- Two of these on each arm of a serving robot hold up its tray frame: 1,200 a year.
- Datum: the axis of the level arm tube, which is steel, 20 mm outside with a 3 mm wall. It may be drilled, and is coated afterwards.
- The tray frame is 3 mm sheet. Its underside lies 31 mm above the datum. It has slots for M6, 9.6 mm long, and is unscrewed for service from above.
- A plastic shell in two halves closes round tube and part after coating. Its top is up to 25 mm above the datum.
- The two on an arm are 125 mm apart. With a hand on the tray's corner, the front one is pushed down with 400 N and the rear one pulled up with about 210 N. At the rear one the tube also bends with 49 N m.

The load enters a thin tube from above, and at the rear stud the tube also bends with 49 N m. So the stud goes through both walls and ends level with the tube's underside, 41 mm below the frame. Welded in above and below, it closes the hole that it needs. This matters at the rear stud: what the hole leaves of the tube would yield at 49 N m, so these welds must be proof-loaded.

It is turned from S235. Free-cutting steel would turn faster, but its sulphur and lead spoil welds.

The 12 mm shank leaves 3 mm of steel round an M6 thread. The thread is 14 mm deep, for a screw from above.

On top is a head, 20 mm across and 4 mm high. It covers the frame's slot and gives the frame a steady seat. Its underside stays 2 mm above the shell, so the shell's halves can close round the shank below it, and the head hides their hole.

CAD program (FreeCAD, mm):

```python
"""Tray stud, drawn upside down: z = 0 is the head's top, where the tray frame lies, and z runs down. The arm tube's axis is at z = 31."""

import FreeCAD as App
import Part
from FreeCAD import Vector

M3, M4, M5, M6 = 3, 4, 5, 6
PITCH = {M3: 0.5, M4: 0.7, M5: 0.8, M6: 1}  # ISO 261, coarse
CHAMFER = 0.5
FOREARM_Z = 821
BAND_Z = 852
TAP_DEPTH, PILOT_RUN = 14, 3
ARM_TUBE = 20
STUD_D = 12
STUD_HEAD = (20, 4)


def rod(diameter, start, end):
    """A cylinder along z."""
    return Part.makeCylinder(diameter / 2, end - start, Vector(0, 0, start))


STUD_STEPS = [STUD_HEAD, (STUD_D, BAND_Z - FOREARM_Z + ARM_TUBE / 2)]


def turned(steps, nose=CHAMFER):
    """A stepped round with chamfered ends."""
    line, foot = [Vector(0, 0, 0)], 0
    for diameter, top in steps:
        line += [Vector(diameter / 2, 0, foot), Vector(diameter / 2, 0, top)]
        foot = top
    first, last = line[1].x, line[-1].x
    line[1:2] = [Vector(first - CHAMFER, 0, 0), Vector(first, 0, CHAMFER)]
    line[-1:] = [Vector(last, 0, foot - nose), Vector(last - nose, 0, foot)]
    line += [Vector(0, 0, foot), line[0]]
    section = Part.Face(Part.makePolygon(line))
    return section.revolve(Vector(0, 0, 0), Vector(0, 0, 1), 360)


steps = STUD_STEPS
thread = M6
nose = CHAMFER

pillar = turned(steps, nose)
pillar = pillar.cut(rod(thread - PITCH[thread], 0, TAP_DEPTH + PILOT_RUN))
pillar = pillar.cut(rod(thread, 0, TAP_DEPTH))

result = pillar
Part.show(result)
```
